We need the hand nut that holds a pipette's removable shaft to its handle. Measure from the handle's lower face, downwards.

The handle ends in a male M19 × 1 spigot, 8 mm long. The shaft's flange is 17.5 mm across and lies between 8 and 10.5 mm down, against the spigot's end; below it the shaft is 16 mm across, 15.9 at 15 mm down. The nut must pass over the flange from below the handle and pull it up.

Besides its own tightening, it carries 37 N at worst: 7 N from a spring in the shaft and 30 N from a hard push on the tip ejector. Gloved fingers tighten it to about 200 N mm, without tools. It is wiped with ethanol but never steamed. The handle is 24 mm across at the joint and the nut should not stand out from it. 20,000 a year.

PC-ABS is tough and takes a clean moulded thread; the threaded core unscrews. The thread's core diameter, 17.9 mm, lets the 17.5 mm flange through to a shelf at 10.5 mm down. The opening there is 16.3 mm, so the shelf catches the flange by 0.6 mm all round. That is 32 mm² of contact. Tightening adds about 200 / (0.2 × 19) = 53 N to the 37 N, which makes 2.8 MPa.

The outside starts at 24 mm, level with the handle, and curves in to 17.6 mm at the lower end, 15 mm down. The wall outside the thread is 2.5 mm at the top and about 1.4 mm under the dimples.

For gloved fingers there are eight shallow dimples, about 0.5 mm deep. They lean with the nut's taper and run out toward the small end, so they release along the mould's pull and need no slides.

Ethanol on a tightened nut of this plastic should be tried on samples.

The model, in FreeCAD:

```python
"""Coupling nut."""

import FreeCAD as App
import Part
from FreeCAD import Vector

SPIGOT_D = 19

outside = Part.BSplineCurve()
outside.interpolate([
    Vector(12, 0, -0.3),
    Vector(11.8, 0, -5),
    Vector(11.1, 0, -9.5),
    Vector(9.9, 0, -13),
    Vector(8.8, 0, -15),
])
inside = Part.makePolygon([
    Vector(8.8, 0, -15),
    Vector(8.1, 0, -15),
    Vector(8.15, 0, -10.5),
    Vector(8.95, 0, -10.5),
    Vector(8.95, 0, -8.3),
    Vector(SPIGOT_D / 2, 0, -7.8),
    Vector(SPIGOT_D / 2, 0, -0.3),
    Vector(12, 0, -0.3),
])
profile = Part.Face(Part.Wire([outside.toShape()] + inside.Edges))
nut = profile.revolve(Vector(0, 0, 0), Vector(0, 0, 1), 360)

# finger dimples
dimple = Part.makeCylinder(8, 14, Vector(8, 0, -7))
dimple.rotate(Vector(0, 0, 0), Vector(0, 1, 0), 10.5)
dimple.translate(Vector(10.95, 0, -7.5))
dimples = [dimple.rotated(Vector(0, 0, 0), Vector(0, 0, 1), 27 + i * 360 / 8) for i in range(8)]
nut = nut.cut(dimples)

result = nut
Part.show(result)
```
